- Front plate of a robot's camera head: it covers the camera's window and leaves only its lenses free.
- Datum: the centre of the recess it lies in, seen from the front.
- Recess: 168.6 × 38.6 mm, 2 mm deep, corners R8, in a metal housing. M3 threads, 6 mm deep, at 150 × 19 mm.
- Lenses on the horizontal centre line, with the clear opening each needs at least: at -29 mm, 7 × 7; at -18 mm, 6 across; at -7 mm, 8 × 6; at +40 mm, 7 × 7.
- The lenses end 0.5 mm behind the plate, so nothing may stand out at its back.
- People see it at close range and wipe it. Screw heads must not stand proud.
- One per robot, 500 robots a year.

The plate is flat, with four small openings and an outline that has to match a recess. Laser cutting gives all of that in one pass from 3 mm aluminium sheet. At 168 × 38 mm with R8 corners it has 0.3 mm of room on each side, and it stands 1 mm out of the recess.

The openings are a little larger than the lenses need: 8 × 8 at the outer two, 9 × 7 at -7 mm and a 7 mm hole at -18 mm. The narrowest bar between them is 3 mm wide, as much as the sheet is thick.

Each screw lies in an oblong seat, 14 × 9 mm and milled 1 mm deep. The 2 mm below it holds the whole M3 countersink, which is about 1.7 mm deep, so the heads lie below the face. An M3 × 8 screw then uses the full 6 mm of thread. The back stays flat, clear of the lenses.

The model, in build123d:

```python
"""Face plate."""

from build123d import *

FACE = (168, 38, 3)
FACE_CORNER = 8
FACE_SCREWS = (150, 19)
FACE_RECESS = (14, 9, 1)  # oblong seats of its screws
FACE_WINDOWS, FACE_LENS = [(-29, 8, 8), (-7, 9, 7), (40, 8, 8)], (-18, 7)  # as seen from the front
CLEAR = {3: 3.4, 4: 4.5, 5: 5.5, 6: 6.6, 8: 9}
SINK = 2.24  # ISO 10642 head over its thread
CUT = Mode.SUBTRACT


def corners(size, at=(0, 0)):
    return [(at[0] + i * size[0] / 2, at[1] + j * size[1] / 2) for i in (-1, 1) for j in (-1, 1)]


def level(points, z):
    return [(x, y, z) for x, y in points]


def sunk_hole(thread):
    CounterSinkHole(CLEAR[thread] / 2, SINK * thread / 2, counter_sink_angle=90)


FACE_SEAT = FACE[2] - FACE_RECESS[2]

with BuildPart() as face:
    with BuildSketch():
        RectangleRounded(*FACE[:2], FACE_CORNER)
        for x, width, height in FACE_WINDOWS:
            with Locations((x, 0)):
                RectangleRounded(width, height, 1, mode=CUT)
        with Locations((FACE_LENS[0], 0)):
            Circle(FACE_LENS[1] / 2, mode=CUT)
    extrude(amount=FACE[2])
    with BuildSketch(Plane.XY.offset(FACE[2])):
        with Locations(*corners(FACE_SCREWS)):
            SlotOverall(*FACE_RECESS[:2])
    extrude(amount=-FACE_RECESS[2], mode=CUT)
    with Locations(*level(corners(FACE_SCREWS), FACE_SEAT)):
        sunk_hole(3)

result = face.part
```
